- Carries a worm wheel's bronze rim and turns the customer's shaft. All positions are from the rim's middle.
- Rim: bore 58 H7, 26 wide. Its keyway is 16 wide and takes a bought key 16 x 10 x 45.
- Two ball bearings, bore 40 and 15 wide, with their inner faces at ±32.5. They hold this part endways.
- Two 40 mm seals, from 49 to 56 on each side.
- Customer's shaft: 25 mm with a key 8 x 7, plugged in from either side.
- Torque 190 Nm at 47 rpm, either way. The mesh pushes the rim sideways with 0.57 kN, either way.
- Side pull of 4.8 kN on the plugged-in shaft, 85 from the middle.
- In oil at up to 90 °C, where bronze has grown more than this part.
- Make 20,000 a year.

Nothing slides on this part but two seals, so it needs no bronze. Ductile iron, sand cast on a core, comes near to shape and is then turned, broached and ground.

The rim's seat is 58.1 mm, for a shrink fit of 0.057 to 0.10 mm. A 65 mm collar stops the rim on one side, and the shrink fit holds it the other way. The fit loosens when hot, so a key takes the torque. Its slot is 6 mm deep and lies opposite the bore's keyway, so that the two don't thin the same wall.

Shoulders of 47 mm locate the bearings. The weakest place is the relief at each shoulder, 39.4 mm across. Counting the bore as if it were all as deep as the keyway, 216 Nm of bending, the peak at the bearing's middle, would give about 61 MPa there and 190 Nm of torque 27. Bore and keyway run right through, which suits the broach and lets the shaft enter from either side.

The part in OpenSCAD (millimetres):

```openscad
// Output hub.

$fn = 192;
eps = 0.01;

RIM_W = 26;
RIM_BORE = 58;
SHRINK_FIT = 0.1;
BALL_FIT = 0.01;
OUTPUT_BEARING = [40, 68, 15];  // bore, outside, width; the rings that stand still slide in H7 seats
OUTPUT_BEARING_Y = 32.5;
SHAFT_D = 40;
TRACK_D = SHAFT_D - 0.05;  // the bearings pass over the seals' tracks without scoring them
HUB_Y = 60;
HUB_BORE = 25;
KEY_W = 8;
HUB_KEY_TO = 15.8;
HUB_SHOULDER_D = 47;
HUB_STEP_D = 54;
HUB_STEP_Y = 25;
HUB_COLLAR_D = 65;
HUB_COLLAR_W = 4;
// DIN 6885; the rim is shrunk on and keyed, not cast on
RIM_KEY_W = 16;
RIM_KEY_H = 10;
RIM_KEY_L = 45;
RIM_KEY_DEPTH = 6;

function unit(v) = v / norm(v);
function xy(c) = [c[0], c[1]];
function reversed(v) = [for (i = [len(v) - 1 : -1 : 0]) v[i]];

// The points of an arc of the given radius in corner b, between its neighbours a and c.
function fillet(a, b, c, radius, steps = 16) =
    let (u = unit(a - b), v = unit(c - b),
         half = acos(u * v) / 2,
         centre = b + unit(u + v) * radius / sin(half),
         from = b + u * radius / tan(half) - centre,
         to = b + v * radius / tan(half) - centre,
         sweep = 180 - 2 * half)
    [for (i = [0 : steps])
        centre + (from * sin(sweep * (1 - i / steps)) + to * sin(sweep * i / steps)) / sin(sweep)];

// A body round Z from corners [r, z] or [r, z, fillet].
module revolved(corners) {
    n = len(corners);
    rotate_extrude()
        polygon([for (i = [0 : n - 1])
            let (c = corners[i])
            each len(c) == 3
                ? fillet(xy(corners[(i + n - 1) % n]), xy(c), xy(corners[(i + 1) % n]), c[2])
                : [c]]);
}

// The end of a ground seat and the relief at its shoulder.
function relief(r, shoulder, way) =
    [[r, shoulder - way * 2.5], [r - 0.3, shoulder - way * 1.3], [r - 0.3, shoulder, 0.6]];

// A ground bearing seat as [r, z]: lead-in, a seal's track, seat, and the relief at its shoulder.
function journal(d, fit, end, shoulder, bearing) =
    let (r = (d + fit) / 2, way = sign(shoulder - end), lead_in = d / 25, first = TRACK_D / 2)
    [[first - lead_in / 2, end], [first, end + way * lead_in],
     [first, shoulder - way * (bearing + 1)], [r, shoulder - way * bearing],
     each relief(r, shoulder, way)];

HUB_JOURNALS = [for (way = [-1, 1])
    journal(SHAFT_D, BALL_FIT, way * HUB_Y, way * OUTPUT_BEARING_Y, OUTPUT_BEARING[2])];
HUB_STEPS = [for (way = [-1, 1])
    [[HUB_SHOULDER_D / 2, way * OUTPUT_BEARING_Y],
     [HUB_SHOULDER_D / 2, way * (HUB_STEP_Y + 3.5), 2],
     [HUB_STEP_D / 2, way * HUB_STEP_Y]]];
RIM_SEAT = [[RIM_BORE / 2 - 0.4, RIM_W / 2],
            [(RIM_BORE + SHRINK_FIT) / 2, RIM_W / 2 - 1],
            each relief((RIM_BORE + SHRINK_FIT) / 2, -RIM_W / 2, -1)];
HUB_BODY = [[HUB_STEP_D / 2, -RIM_W / 2 - HUB_COLLAR_W, 2],
            [HUB_COLLAR_D / 2, -RIM_W / 2 - HUB_COLLAR_W],
            [HUB_COLLAR_D / 2, -RIM_W / 2],
            each reversed(RIM_SEAT),
            [HUB_STEP_D / 2, RIM_W / 2, 1]];

r = HUB_BORE / 2;

difference() {
    revolved([[r, 0.5 - HUB_Y], [r + 0.5, -HUB_Y],
              each HUB_JOURNALS[0], each HUB_STEPS[0],
              each HUB_BODY,
              each reversed(HUB_STEPS[1]), each reversed(HUB_JOURNALS[1]),
              [r + 0.5, HUB_Y], [r, HUB_Y - 0.5]]);

    translate([0, -KEY_W / 2, -HUB_Y - eps])
        cube([HUB_KEY_TO, KEY_W, 2 * (HUB_Y + eps)]);

    // the rim's key lies opposite the bore's
    translate([RIM_KEY_DEPTH - RIM_BORE / 2 - RIM_KEY_H, 0, 0])
        rotate([90, 0, 90])
            linear_extrude(RIM_KEY_H)
                hull()
                    for (way = [-1, 1])
                        translate([0, way * (RIM_KEY_L - RIM_KEY_W) / 2])
                            circle(d = RIM_KEY_W);
}
```
